Under a cooled aluminium block with fifty vial wells we need a plate that collects condensate and also carries the heat down, 1,000 a year.

x runs rearward from the rack's front, y left from its centre.

- Block above: x 16.5 to 200.5, y ±46.5. Its 4 mm drain holes start at x 26.5 and repeat ten times at 17 mm, in rows at y 0, ±18.5 and ±37.
- Below: two cold faces, 40 × 40 mm, centred at x 57.5 and 159.5.
- Clamp screws: M3, at the same x, y ±27.75, passing up into the block.
- Outlet: hose fitting with M6 thread 3 mm long, from below at x 108.5, y −27.75.
- Temperature probe: 3.1 mm, 14 long, from the rear edge at y 0.

It handles up to 50 mL of water a day at 4 °C. Height available is 6 mm.

Water has to run sideways while heat runs straight down, so the channels stay narrow and the rest of the plate touches the block. It is milled from 6061-T6, 184 × 93 × 6 mm, and anodised because it is always wet.

Each row of wells has a gutter 5 mm wide and 2 mm deep, just wider than the 4 mm drains. A cross gutter at x 108.5 joins all five. It is 10 mm wide and 3 mm deep, so water falls into it and not back. It lies between the two cold faces.

The M6 outlet goes through the cross gutter's floor. The 3 mm of metal left there match the fitting's thread.

The clamp screws pass through 3.4 mm holes between the gutters. The probe hole, 3.2 mm and 14 mm deep, ends about 3.5 mm short of the middle gutter, so it stays dry.

The part in CadQuery (millimetres):

```python
"""Drain plate. Gathers what condenses in the wells: a gutter under each row, and a deeper one across them to the outlet. Heat-conducting silicone seals it to the block."""

from math import radians, tan
import cadquery as cq

RIGHT, LEFT = -1, 1
SIDES = (RIGHT, LEFT)
M3, M6 = 3, 6
CLEAR = {M3: 3.4}
WELL_PITCH, WELL_COUNT, WELL_MID = (17, 18.5), (10, 5), 108.5
WELLS = [(WELL_MID + (i - 4.5) * WELL_PITCH[0], (j - 2) * WELL_PITCH[1]) for i in range(WELL_COUNT[0]) for j in range(WELL_COUNT[1])]
BLOCK_SIZE = (184, 93, 40.5)
WELL_DRAINS = [(x - 5.5, y) for x, y in WELLS]
DRAIN_PLATE_T, GUTTER, CROSS_GUTTER = 6, (5, 2), (10, 3)  # width and depth
PELTIERS = [(WELL_MID + side * 3 * WELL_PITCH[0], 0) for side in SIDES]
STACK_SCREWS = [(x, side * 1.5 * WELL_PITCH[1]) for x, _ in PELTIERS for side in SIDES]  # one on each side of each element
SCREW_LANE = STACK_SCREWS[1][1]
CONDENSATE_AT = (WELL_MID, -SCREW_LANE)
PROBE_D = 3.2
PROBE_L = 14
PROBE_Z = DRAIN_PLATE_T / 2


def point_of(d):
    """The length of a twist drill's point."""
    return d / 2 / tan(radians(59))


(length, width, _), t, (first, last) = BLOCK_SIZE, DRAIN_PLATE_T, (WELL_DRAINS[0], WELL_DRAINS[-1])

# A blind hole, which ends in the drill's point
probe_hole = (
    cq.Workplane("XY", origin=(WELL_MID + length / 2, 0, PROBE_Z))
    .polyline([(0, 0), (0, PROBE_D / 2), (-PROBE_L, PROBE_D / 2), (-PROBE_L - point_of(PROBE_D), 0)])
    .close()
    .revolve(360, (0, 0), (1, 0))
)

result = (
    cq.Workplane("XY", origin=(WELL_MID, 0, 0))
    .box(length, width, t, centered=(True, True, False))
    .faces(">Z").workplane(origin=(0, 0, 0))
    .pushPoints([((first[0] + last[0]) / 2, y) for _, y in WELLS[:WELL_COUNT[1]]])
    .slot2D(last[0] - first[0] + GUTTER[0], GUTTER[0])
    .cutBlind(-GUTTER[1])
    .faces(">Z").workplane(origin=(0, 0, 0))
    .pushPoints([(WELL_MID, 0)])
    .slot2D(last[1] - first[1] + CROSS_GUTTER[0], CROSS_GUTTER[0], 90)
    .cutBlind(-CROSS_GUTTER[1])
    .faces(">Z").workplane(origin=(0, 0, 0))
    .pushPoints([CONDENSATE_AT])
    .hole(M6)
    .faces(">Z").workplane(origin=(0, 0, 0))
    .pushPoints(STACK_SCREWS)
    .hole(CLEAR[M3])
    .cut(probe_hole)
)
```
